Twelve of these insulate and carry the coils of a 200 V servo motor, 720,000 a year. Each holds 33 turns of 0.75 mm wire.

Measure x outward from the motor's axis. The tooth is 6.4 wide, and its stack 44.8 ±0.2 long. The former slides on from outside, between the tooth's shoe at x 24.6 and a steel ring at x 33.6. Neighbours stand at 30 degrees, with a 0.25 mm film between the coils.

The steel ring is pushed on from the front, over a dovetail on the tooth that is 5.4 wide at the neck and 1.2 high. It must start easily and stop flush with the stack's rear end.

A circuit board lies 7.5 mm behind that end. The coil's two ends go to 1 mm pins in it, at x 33.75 and 2.4 either side of the tooth's middle. One former in twelve has a third pin midway, to key the board. Everything is potted afterwards and runs hot.

Thin walls beside hot copper call for a flame-retardant glass-filled resin that flows well: PBT-GF30 V0, injection moulded with slides for the winding room.

The window is 6.6 x 45.4, so the longest stack still has 0.4 mm, and it widens by 0.2 toward the shoe for draft. Side walls are 0.8 to 0.9. The outer cheek is 17.1 wide and the inner one 13.3, since the slot narrows inward; the gap to the next former is still 0.33 at the inner cheek, enough for the film.

A block behind the stack carries the pin holes, 0.99 across and 4 deep. It reaches out to x 35, so the steel ring stops against it. But a free former gives way by its play on the stack, 0.4 to 0.8 mm, and the ring then stops that far past flush: the fixture must hold all twelve blocks against the stack's rear end while the ring is pushed on. At the front a tapered nose leads the ring's socket onto the dovetail. Two ears, 1.6 high, hold the board clear of the wrapped wire ends. All twelve have the third hole, so one mould serves.

CAD program (build123d, mm):

```python
"""Bobbin, on a tooth that points along +x.

x is measured from the motor's axis. z runs to the rear from the middle of the window, so the stack's rear end lies at z 22.7.
The yoke is the steel ring.
"""

import math
from functools import cache
from build123d import *

MOULD_DRAFT = 0.6
SLOTS = 12
SHEET = 0.35
SHEETS = 128
CORE_L = SHEETS * SHEET
TOOTH_W, SHOE_X, YOKE_X = 6.4, 24.6, 33.6
DOVETAIL_NECK = 5.4
DOVETAIL_H = 1.2
FIRST_TOOTH = 180 / SLOTS
BOBBIN_WALL, BOBBIN_END, BOBBIN_R = 0.8, 1.2, 1.5
BOBBIN_PLAY = (0.05, 0.2, 0.6, 0.25)  # at the shoe, on the tooth's width, on the stack (built to 44.8 +-0.2), and at the yoke
INNER_CHEEK, OUTER_CHEEK = (13.3, 53), (17.1, 57.2)
PIN_D = 1
PIN_TIGHT = 0.01
PIN_X = 33.75
PIN_PITCH = 2.4
PIN_IN = 4
PIN_BLOCK_X = 35
PIN_BLOCK_W = 7.4
WRAP_H = 1.6


def slope(degrees):
    return math.tan(math.radians(degrees))


def across(x):
    """The plane at x, seen from outside toward the motor's axis: its u is y, its v is z."""
    return Plane.YZ.offset(x)


def profile(points, plane=Plane.XZ):
    """A closed outline through points; a third number rounds that corner."""
    turning = sum(a[0] * b[1] - a[1] * b[0] for a, b in zip(points, [*points[1:], points[0]]))
    with BuildSketch(plane) as sketch:
        Polygon(*[p[:2] for p in points[::1 if turning > 0 else -1]], align=None)
        for p in points:
            if len(p) > 2:
                fillet(sketch.vertices().sort_by_distance((p[0], p[1], 0))[0], p[2])
    return sketch.sketch


BOBBIN_X = (SHOE_X + BOBBIN_PLAY[0], YOKE_X - BOBBIN_PLAY[3])
BOBBIN_HOLE = (TOOTH_W + BOBBIN_PLAY[1], CORE_L + BOBBIN_PLAY[2])
BOBBIN_TUBE = (BOBBIN_HOLE[0] + 2 * BOBBIN_WALL + 0.2, BOBBIN_HOLE[1] + 2 * BOBBIN_END)
CHEEK_END, WINDOW_END = OUTER_CHEEK[1] / 2, BOBBIN_HOLE[1] / 2


@cache
def cheeks():
    inner, outer, wide, narrow = BOBBIN_X[0], BOBBIN_X[1], OUTER_CHEEK[0] / 2, INNER_CHEEK[0] / 2
    wall, crown, back = BOBBIN_WALL, BOBBIN_WALL + wide * slope(MOULD_DRAFT), narrow - BOBBIN_WALL * slope(FIRST_TOOTH)
    with BuildPart() as plates:
        extrude(profile([(inner, -back), (inner + wall, -narrow), (inner + crown, 0), (inner + wall, narrow), (inner, back)], Plane.XY), INNER_CHEEK[1] / 2, both=True)
        extrude(profile([(outer, -wide), (outer - wall, -wide), (outer - crown, 0), (outer - wall, wide), (outer, wide)], Plane.XY.offset(-CHEEK_END)), OUTER_CHEEK[1] + WRAP_H)
        # Two ears are left to carry the connection board
        with Locations((outer, 0, CHEEK_END)):
            Box(4 * wall, PIN_BLOCK_W + 1, WRAP_H, align=(Align.CENTER, Align.CENTER, Align.MIN), mode=Mode.SUBTRACT)
        # The pins' block lies on the rear end of the stack, and stops the yoke there while a fixture backs it
        extrude(profile([(outer, -PIN_BLOCK_W / 2), (PIN_BLOCK_X, 0.1 - PIN_BLOCK_W / 2, 0.5), (PIN_BLOCK_X, PIN_BLOCK_W / 2 - 0.1, 0.5), (outer, PIN_BLOCK_W / 2)], Plane.XY.offset(WINDOW_END)), CHEEK_END - WINDOW_END)
        # A tapered nose leads the yoke's socket onto the tooth
        for z, width, top in ((-CHEEK_END, DOVETAIL_NECK - 2, YOKE_X), (-WINDOW_END - 0.2, DOVETAIL_NECK - 0.1, YOKE_X + DOVETAIL_H - 0.1)):
            with BuildSketch(Plane.XY.offset(z)):
                with Locations((outer - wall / 2, 0)):
                    Rectangle(top - outer + wall / 2, width, align=(Align.MIN, Align.CENTER))
        loft()
    return plates.part


with BuildPart() as bobbin:
    add(cheeks())
    with BuildSketch(across(BOBBIN_X[0])):
        RectangleRounded(*BOBBIN_TUBE, BOBBIN_R)
    extrude(amount=BOBBIN_X[1] - BOBBIN_X[0])
    with BuildSketch(across(BOBBIN_X[0])):
        Rectangle(BOBBIN_HOLE[0] + 0.2, BOBBIN_HOLE[1] + 0.2)
    with BuildSketch(across(BOBBIN_X[1])):
        Rectangle(*BOBBIN_HOLE)
    loft(mode=Mode.SUBTRACT)
    with Locations(*[(PIN_X, k * PIN_PITCH, CHEEK_END) for k in (-1, 0, 1)]):
        Hole((PIN_D - PIN_TIGHT) / 2, PIN_IN)

result = bobbin.part
```
